We build a vacuum pump whose shaft is driven at 72,000 rpm by a three-phase motor with a four-pole magnet. The stator's iron core is wanted, 1,500 a year.

Heights start at the shoulder in the base that stops the core, and run toward the inlet.

1. The base's bore is 36 mm; the shoulder narrows it to 35 mm. The next part begins at 10.5 mm.
2. The magnet is 14.5 mm across, sleeve included, and lies from -1 to 11 mm.
3. Each phase has two coils, wound in place by a needle that needs a 2 mm way in. A coil takes 2 mm on each side of its tooth, between 9.1 and 13.4 mm from the axis.
4. The supply is 2,400 Hz. Torque is 0.013 Nm.
5. The core works in the backing vacuum, where little heat leaves except through the base. The drive stops when the winding reaches 70 °C.
6. The wire's enamel must not be cut by the iron.

At 2,400 Hz the iron's own losses matter, and in vacuum their heat is hard to remove. The core is therefore a stack of fifty stamped sheets of NO20, 0.2 mm thick, bonded together. Eddy loss grows with the square of thickness, so 0.35 mm sheet would lose (0.35 / 0.2)² = 3 times as much that way.

Six teeth give each phase two opposite coils, whose pulls on the magnet balance. The teeth are 4 mm wide and end in shoes that spread round a 15.5 mm bore, 0.5 mm from the magnet. Slots 2 mm wide between the shoes let the winding needle in. The yoke starts at 29 mm diameter, beyond the coils, and is 3.45 mm thick.

The outside is 35.9 mm. This leaves 0.05 mm all round for the epoxy that holds the core in the base and carries its heat there. The 10 mm stack lies within the magnet's 12 mm length. An epoxy coat 0.1 mm thick covers the end faces and the walls round the coils, so the stamped edges there cannot cut the enamel. The outside, the bore and the 2 mm slot mouths are masked and stay bare, as no coil lies against them. Coated, the core would be 36.1 mm across and not enter the base, and the needle's way in would shrink to 1.8 mm.

CAD program (CadQuery, mm):

```python
"""Motor core."""

import cadquery as cq

CORE_D, CORE_L, CORE_BORE, YOKE_BORE = 35.9, 10, 15.5, 29
TEETH, TOOTH_W, SHOE_D, SLOT_MOUTH = 6, 4, 18, 2

yoke = cq.Workplane("XY").circle(CORE_D / 2).circle(YOKE_BORE / 2).extrude(CORE_L)
shoes = cq.Workplane("XY").circle(SHOE_D / 2).circle(CORE_BORE / 2).extrude(CORE_L)

# each tooth runs 1 mm into the shoe ring and 1 mm into the yoke
teeth = (
    cq.Workplane("XY")
    .polarArray((SHOE_D + YOKE_BORE) / 4, 0, 360, TEETH)
    .rect((YOKE_BORE - SHOE_D) / 2 + 2, TOOTH_W)
    .extrude(CORE_L)
)

slots = (
    cq.Workplane("XY")
    .polarArray(SHOE_D / 2, 180 / TEETH, 360, TEETH)
    .rect(2 * SLOT_MOUTH, SLOT_MOUTH)
    .extrude(CORE_L)
)

result = yoke.union(teeth).union(shoes).cut(slots)
```
